This part is the moving half of a drone arm's hinge. Datum: centre of the butt face, z outward along the arm.

- Fixed half: flat face at z = 0; two lugs 8.06 mm apart, of 4.5 mm radius, round a 4 mm pin 7.5 mm below the axis at z = 4.8.
- The arm folds 90 degrees down and stops on the fixed face.
- A locking collar, bore 26.9 mm, pulls inward at z = 13. Its lip (bore 23.15 mm, with a 23 x 1.5 O-ring) then slides 18 mm outward.
- Arm tube: 20 mm, inner end at z = 18, located by a 2.5 x 4 mm pin on top at z = 42. A clamp ring of 23.05 mm bore covers z = 36 to 48.
- O-rings, 5 x 1.5 mm, beside the lugs brake the fold.
- A 12 x 5.2 mm plug passes through, centred 4.5 mm above the axis. The 7.3 mm loom bends no tighter than 22 mm.
- Load: 25 N upward at z = 218.
- 480 a year.

Upward load closes the butt face above the pin, so the face should carry it. I bore the pin hole 4.2 mm, loose on the pin, to let the face seat.

The body is round, so it is turned from 7075 and then milled. A 26.6 mm flange, 13 mm long, gives the collar its shoulder. Behind it the 23 mm barrel is plain for the O-ring and runs to z = 48, holding 30 mm of tube. Three slits, 12 mm long, let the ring close it on the tube.

An 8 mm tongue fills the lug gap with 0.06 mm of play. Seats 1.1 mm deep in its cheeks squeeze the brake rings by a quarter. A flat 12.3 mm below the axis lies 4.8 mm from the pin, just as far as the butt face, so it lands on the fixed face at 90 degrees.

The wire way is 14 x 9 mm for the plug. A groove of 18.5 mm radius opens its lower side, so the folded loom's centre lies at 22 mm.

CAD program (FreeCAD, mm):

```python
"""Hinge sleeve."""

import math
import FreeCAD as App
import Part
from FreeCAD import Vector

DRILL_POINT = 118
FLANGE_D, FLANGE_L = 26.6, 13
WIRE_WAY, WIRE_WAY_UP, WIRE_WAY_ROUND = (14, 9), 4.5, 1.5  # the motor's MR30 plug goes through
FAIRLEAD_R, FAIRLEAD_W, FAIRLEAD_L = 18.5, 8, 14.2  # a groove over the tongue: the folded loom lies in it at R22, three diameters
FAIRLEAD_RELIEF, FAIRLEAD_RELIEF_DROP = (11, 5, 2), 1.5  # takes off the feather edges between the groove and the lugs' pockets
PIN_DROP = 7.5
STOP_DROP = 12.3  # a flat under the flange lies on the root's face when the arm hangs
PIN_AHEAD = STOP_DROP - PIN_DROP
PIN_RUN = 4.2  # loose, so that the butt faces seat and carry the flight load
LUG_R, LUG_CLEAR = 4.5, 0.3
TONGUE_W = 8
DRAG_SEAT_D = 7.8
DRAG_SEAT_DEPTH = 1.1
SLEEVE_D, SLEEVE_L, SLEEVE_NOSE = 23, 48, (0.4, 1.2)  # the nose leads the collar's O-ring on
SLEEVE_FUNNEL = 17  # leads the plug into the wire way
SLEEVE_SLIT, SLEEVE_SLIT_L = 1.5, 12  # one at each side and one below, all under the clamp ring
KEY_PIN = (2.5, 4)
KEY_PIN_AT = 42
CLAMP_PLAY = 0.05
LEAD_IN = 0.5
TUBE_D = 20
TUBE_INSERT = 30
ORIGIN, X, Y, Z = Vector(0, 0, 0), Vector(1, 0, 0), Vector(0, 1, 0), Vector(0, 0, 1)


def half_section(*points):
    """Radius and height of a round piece about Z."""
    corners = [Vector(r, 0, z) for r, z in points]
    return Part.Face(Part.makePolygon(corners + corners[:1]))


def point_length(d):
    return d / 2 / math.tan(math.radians(DRILL_POINT / 2))


PIVOT = Vector(0, -PIN_DROP, PIN_AHEAD)


def slot(length, width, height):
    """A round-ended bar along X, centred on the origin, that stands on the XY plane."""
    r = width / 2
    a = length / 2 - r
    wire = Part.Wire([
        Part.LineSegment(Vector(-a, -r, 0), Vector(a, -r, 0)).toShape(),
        Part.Arc(Vector(a, -r, 0), Vector(a + r, 0, 0), Vector(a, r, 0)).toShape(),
        Part.LineSegment(Vector(a, r, 0), Vector(-a, r, 0)).toShape(),
        Part.Arc(Vector(-a, r, 0), Vector(-a - r, 0, 0), Vector(-a, -r, 0)).toShape(),
    ])
    return Part.Face(wire).extrude(Vector(0, 0, height))


def fairlead():
    """The groove that opens the sleeve's wire way on the inside of the bend, from the butt face to the way's floor."""
    centre = Vector(0, WIRE_WAY_UP - WIRE_WAY[1] / 2 - FAIRLEAD_R, FAIRLEAD_L)
    circle = Part.Circle(centre + Vector(0, FAIRLEAD_R + FAIRLEAD_W / 2, 0), Z, FAIRLEAD_W / 2)
    return Part.Face(Part.Wire(circle.toShape())).revolve(centre, Vector(-1, 0, 0), 90)


seat, bore = SLEEVE_L - TUBE_INSERT, (TUBE_D + CLAMP_PLAY) / 2
sleeve = half_section(
    (0, 0), (FLANGE_D / 2 - 0.3, 0), (FLANGE_D / 2, 0.3), (FLANGE_D / 2, FLANGE_L - 0.3), (FLANGE_D / 2 - 0.3, FLANGE_L), (SLEEVE_D / 2, FLANGE_L),
    (SLEEVE_D / 2, SLEEVE_L - SLEEVE_NOSE[1]), (SLEEVE_D / 2 - SLEEVE_NOSE[0], SLEEVE_L), (bore + LEAD_IN, SLEEVE_L), (bore, SLEEVE_L - LEAD_IN), (bore, seat),
    (SLEEVE_FUNNEL / 2, seat), (0, seat - point_length(SLEEVE_FUNNEL))).revolve(ORIGIN, Z, 360)

wire_way = slot(WIRE_WAY[0], WIRE_WAY[1], seat)
wire_way.translate(Vector(0, WIRE_WAY_UP, 0))
sleeve = sleeve.cut(wire_way)
mouth = [e for e in sleeve.Edges if e.BoundBox.ZMax < 0.01 and e.BoundBox.XMax < WIRE_WAY[0] / 2 + 1]
sleeve = sleeve.makeFillet(WIRE_WAY_ROUND, mouth)
sleeve = sleeve.cut(fairlead())

relief = slot(*FAIRLEAD_RELIEF)
relief.translate(Vector(0, -FAIRLEAD_RELIEF_DROP, 0))
sleeve = sleeve.cut(relief)
sleeve = sleeve.cut(Part.makeBox(FLANGE_D, FLANGE_D, FLANGE_L, Vector(-FLANGE_D / 2, -STOP_DROP - FLANGE_D, 0)))

# room for a lug through the whole fold
room = LUG_R + LUG_CLEAR
far = room - FLANGE_D
mid = room * math.sqrt(0.5)
base = PIVOT + Vector(TONGUE_W / 2, 0, 0)
pocket = Part.Wire([
    Part.makePolygon([base + Vector(0, y, z) for y, z in ((0, room), (far, room), (far, far), (room, far), (room, 0))]),
    Part.Arc(base + Vector(0, room, 0), base + Vector(0, mid, mid), base + Vector(0, 0, room)).toShape(),
])
side = Part.Face(pocket).extrude(Vector(FLANGE_D, 0, 0))
sleeve = sleeve.cut(side)
sleeve = sleeve.cut(side.mirror(ORIGIN, X))

for x in (TONGUE_W / 2 - DRAG_SEAT_DEPTH, -TONGUE_W / 2):
    sleeve = sleeve.cut(Part.makeCylinder(DRAG_SEAT_D / 2, DRAG_SEAT_DEPTH, PIVOT + Vector(x, 0, 0), X))

# the tongue's heel is round about the pin
start = PIVOT - Vector(TONGUE_W, 0, 0)
heel = Part.makeBox(2 * TONGUE_W, 2 * PIN_AHEAD, 2 * PIN_AHEAD, start - Vector(0, 2 * PIN_AHEAD, 2 * PIN_AHEAD))
heel = heel.cut(Part.makeCylinder(PIN_AHEAD, 2 * TONGUE_W, start, X))
sleeve = sleeve.cut(heel)
sleeve = sleeve.cut(Part.makeCylinder(PIN_RUN / 2, 2 * TONGUE_W, start, X))

slit = slot(2 * SLEEVE_SLIT_L, SLEEVE_SLIT, SLEEVE_D)
slit.rotate(ORIGIN, Y, -90)
slit.translate(Vector(0, 0, SLEEVE_L))
for angle in (0, 90, 180):
    sleeve = sleeve.cut(slit.rotated(ORIGIN, Z, angle))

sleeve = sleeve.cut(Part.makeCylinder(KEY_PIN[0] / 2, SLEEVE_D, Vector(0, 0, KEY_PIN_AT), Y))

result = sleeve.removeSplitter()
Part.show(result)
```
